A toy car's motor lies flat, but its steering shaft stands upright, and this gear turns the drive through the corner between them. It spins at about 4,000 rpm on an upright 1.5 mm steel pin, with 1.3 mN·m running and about 4 when the motor stalls. Heights are above the motor's axis, which crosses the pin's. The motor's pinion has 14 teeth of module 0.5 and lies 5.85 to 8.45 mm out from the pin. The driven wheel has 48 teeth with a shift of -0.5; it lies at 5.5 to 7.0 mm, its axis 13.95 mm away, and both steps together must give 12 to 1. Bearing faces at 4.05 and 7.4 mm limit the gear's height, and two fixed pegs, 6.8 mm out, end at 5.25 mm to keep it from lifting. The toy sells 200,000 a year.

The corner could be turned with bevel gears, but both would then need exact places along their axes. A crown wheel lets the motor's plain pinion sit anywhere along its teeth, which suits a line that doesn't shim.

The distance to the 48-tooth wheel calls for 8 teeth, a step of 6 to 1, so the crown gets 28 teeth for the remaining 2 to 1. Both are one acetal moulding. The crown's teeth hang under a 1 mm disc and are 1.15 mm long, within the pinion's width. Their flanks flatten outward, as the pinion's rolling demands.

The disc's top is at 5.15 mm, 0.1 mm under the pegs, which therefore keep the teeth in mesh, and 0.35 mm under the large wheel. The small pinion above it is 2.15 mm high and covers that wheel's full width. A shift of 0.5 strengthens its roots, and its tips are shortened so that they don't end in a point. The hole is 1.6 mm.

CAD program (CadQuery, mm):

```python
"""Idler crown, drawn from the underside of its disc, which lies 4.15 mm above the motor's axis.

motor_z, idler_z and idler_top are heights above the ground on which the car stands.
"""

import math
import cadquery as cq

lead_in = 0.3  # chamfer at the mouth of a bore
thin_pin = 1.5
module, pressure_angle, backlash = 0.5, 20, 0.1
gear_bore = thin_pin + 0.1
pinion_teeth, pinion_shift = 8, 0.5
pinion_tip = 2.62
motor_z = 11.5
motor_pinion_teeth = 14
idler_teeth = 28
crown_disc = 1
crown_clearance = 0.15
idler_z = 15.65
idler_top = 18.8


def tooth_angle(teeth, shift, radius):
    """Half the angle that an involute tooth fills at a radius."""
    pressure = math.radians(pressure_angle)
    roll = math.acos(min(1, module * teeth / 2 * math.cos(pressure) / radius))
    return (math.pi / 2 + 2 * shift * math.tan(pressure)) / teeth + math.tan(pressure) - pressure - math.tan(roll) + roll


def root_radius(teeth, shift):
    return module * (teeth / 2 - 1.25 + shift)


def polar(radius, angle):
    return (radius * math.cos(angle), radius * math.sin(angle))


def spur(teeth, shift, tip, thinning=backlash / 2):
    """The outline of a spur gear, with a tooth on +x."""
    root = root_radius(teeth, shift)
    start = max(root, module * teeth / 2 * math.cos(math.radians(pressure_angle)))
    middle = (start + tip) / 2
    half = lambda r: tooth_angle(teeth, shift, r) - thinning / (module * teeth)
    pitch = 2 * math.pi / teeth
    outline = cq.Workplane("XY").moveTo(*polar(root, -half(start)))
    for i in range(teeth):
        a = i * pitch
        outline = (
            outline.lineTo(*polar(start, a - half(start)))
            .threePointArc(polar(middle, a - half(middle)), polar(tip, a - half(tip)))
            .lineTo(*polar(tip, a + half(tip)))
            .threePointArc(polar(middle, a + half(middle)), polar(start, a + half(start)))
            .lineTo(*polar(root, a + half(start)))
            .threePointArc(polar(root, a + pitch / 2), polar(root, a + pitch - half(start)))
        )
    return outline.close()


def crown_teeth(teeth, mate, shift, behind, width):
    """Face teeth under z = 0, for a pinion of mate teeth whose axis lies behind under that face. Their flanks flatten outward."""
    pitch_radius, sections = module * teeth / 2, []
    for radius in (pitch_radius - 0.1, pitch_radius - 0.1 + width):
        rolling = radius * mate / teeth
        slope = math.tan(math.acos(pitch_radius * math.cos(math.radians(pressure_angle)) / radius))
        half = math.pi * radius / teeth - rolling * tooth_angle(mate, shift, rolling) - backlash / 2
        top = root_radius(mate, shift) + crown_clearance
        at_root, at_tip = half + (behind - rolling) * slope, max(half - (rolling - top) * slope, 0.08)
        at_root = min(at_root, 0.92 * math.pi * radius / teeth)
        sections.append([(radius, -at_root, 0), (radius, at_root, 0), (radius, at_tip, top - behind), (radius, -at_tip, top - behind)])
    wires = [cq.Wire.makePolygon([cq.Vector(*p) for p in section], close=True) for section in sections]
    tooth = cq.Solid.makeLoft(wires, True)
    return cq.Workplane("XY").newObject(
        [tooth.rotate(cq.Vector(0, 0, 0), cq.Vector(0, 0, 1), i * 360 / teeth) for i in range(teeth)]
    )


pinion = (
    spur(pinion_teeth, pinion_shift, pinion_tip)
    .extrude(idler_top - idler_z - crown_disc)
    .translate((0, 0, crown_disc))
)

gear = (
    cq.Workplane("XY")
    .circle((module * idler_teeth + 2.3) / 2)
    .extrude(crown_disc)
    .union(pinion)
    .faces("<Z")
    .workplane()
    .hole(gear_bore)
    .faces("<Z")
    .edges(cq.selectors.RadiusNthSelector(0))
    .chamfer(lead_in)
)

result = gear.union(crown_teeth(idler_teeth, motor_pinion_teeth, 0, idler_z - motor_z, 1.15))
```
